- Joins the gas spaces of two neighbouring poles of an SF6 circuit breaker, so that one density monitor can watch them together.
- Datum: centre of the pipe's left end, where it bottoms in its nipple. The right end is 1950 mm away in x. Both ends point the same way, toward -y.
- Each nipple is brass, with a socket 10.1 mm in bore and 12 mm deep, and must go on straight.
- Two clips for 10 mm pipe hold the run at y = 42, at x = 645 and x = 1315.
- Each pole can shift 2 mm in its bolt holes, and the pipe has to follow.
- SF6 at 5 bar; a rupture disc limits it to 11 bar.
- Inside a covered steel beam outdoors, -25 to +40 °C.
- 300 a year.

Soft copper tube, 10 x 1 mm, suits this run. It solders to the brass nipples, and a fitter can ease it by hand when the poles stand a millimetre or two off. A hard steel tube would load the couplings instead.

The pipe is a flat U with two square bends. Its long side lies 42 mm from the ends, where the clips hold it. The bends have a 25 mm radius on the centre line, 2.5 times the diameter. That leaves 42 - 25 = 17 mm straight at each end, so the 12 mm in the socket is straight and 5 mm remains before the bend starts.

Pressure does not decide the wall. At 11 bar the hoop stress is 1.1 x 8 / (2 x 1) = 4.4 MPa.

The model, in OpenSCAD:

```openscad
// Left gas pipe. The origin is where the centre lines of the left leg and the
// long side would cross; the brief's datum, the left end, lies at y = -42.

$fn = 96;
eps = 0.01;

POLE_PITCH = 2000;
POLE_X = [-POLE_PITCH, 0, POLE_PITCH];
MONITOR_X = 1080;
PORT_PITCH = 50;
FITTING_L = 26;
NIPPLE_COLLAR = [22, 4];
PIPE_D = 10;
PIPE_WALL = 1;
PIPE_BEND = 25;
PIPE_Y = 160;
DRUM_X = -20;
DRUM_BACK = 70;
COVER_T = 18;
PORT_Y = DRUM_BACK + COVER_T;
PIPE_ENDS = [POLE_X[0] + DRUM_X, POLE_X[1] + DRUM_X, MONITOR_X, POLE_X[2] + DRUM_X];
k = 0;

span = PIPE_ENDS[k + 1] - PIPE_ENDS[k] - PORT_PITCH;
leg = PIPE_Y - (PORT_Y + FITTING_L + NIPPLE_COLLAR[1]);

module bend(r) {
    rotate_extrude(angle = 90)
        translate([PIPE_BEND, 0])
            circle(r);
}

// Solid rod along the pipe's path, its open ends lengthened by extra
module run(r, extra = 0) {
    // legs
    for (x = [0, span])
        translate([x, -leg - extra, 0])
            rotate([-90, 0, 0])
                cylinder(r = r, h = leg - PIPE_BEND + extra + eps);

    // long straight
    translate([PIPE_BEND - eps, 0, 0])
        rotate([0, 90, 0])
            cylinder(r = r, h = span - 2 * PIPE_BEND + 2 * eps);

    // corners
    translate([PIPE_BEND, -PIPE_BEND, 0])
        rotate([0, 0, 90])
            bend(r);
    translate([span - PIPE_BEND, -PIPE_BEND, 0])
        bend(r);
}

difference() {
    run(PIPE_D / 2);
    run(PIPE_D / 2 - PIPE_WALL, extra = 1);
}
```
